Needed: 4,000 gaskets a year to seal a vacuum gripper's plastic chamber against the flat aluminium plate that closes it, at about 45 kPa below the air outside. The chamber's rim is 3 mm wide and 128 x 248 mm outside with 28 mm corners, the plate is 127 x 247 mm, and twelve screw bosses 6.8 mm across keep the two 1.2 mm apart; from the centre they stand at x = ±57 with y = ±28 and ±84, and at x = ±24 with y = ±117. The plate's suction holes, which must stay open, lie within x = ±37 and y = ±97 mm, and the plate is taken off now and then to change its pad.

The bosses set the gap at 1.2 mm, so I take 1.5 mm sheet. It is squeezed by a fifth however hard the screws are tightened. EPDM sheet stands dusty indoor air and repeated opening, and a steel-rule die cuts the whole outline at one stroke.

Outside, the gasket follows the plate, 127 x 247 mm with 27.5 mm corners, so nothing hangs out. The seal itself is made on the outer 2.5 mm, over the chamber's rim.

A strip that narrow would wander during assembly. I make it 12 mm wide, so that it reaches round the bosses and hangs on them. The twelve holes are 7 mm, just over the bosses, with 3 mm of rubber outside them and 2 mm inside. The opening is 103 x 223 mm, well clear of the suction holes.

The model, in OpenSCAD:

```openscad
// Chamber gasket.

$fn = 96;

GASKET = 1.5;
CHAMBER = [128, 248];
CHAMBER_CORNER = 28;
SUCTION_SCREWS = concat(
    [for (x = [-57, 57], y = [-84, -28, 28, 84]) [x, y]],
    [for (x = [-24, 24], y = [-117, 117]) [x, y]]
);

module rounded_rectangle(size, r) {
    offset(r = r)
        square([size[0] - 2 * r, size[1] - 2 * r], center = true);
}

module gasket() {
    linear_extrude(height = GASKET)
        difference() {
            rounded_rectangle([CHAMBER[0] - 1, CHAMBER[1] - 1], CHAMBER_CORNER - 0.5);
            rounded_rectangle([CHAMBER[0] - 25, CHAMBER[1] - 25], CHAMBER_CORNER - 12);
            for (p = SUCTION_SCREWS)
                translate(p)
                    circle(r = 3.5);
        }
}

gasket();
```
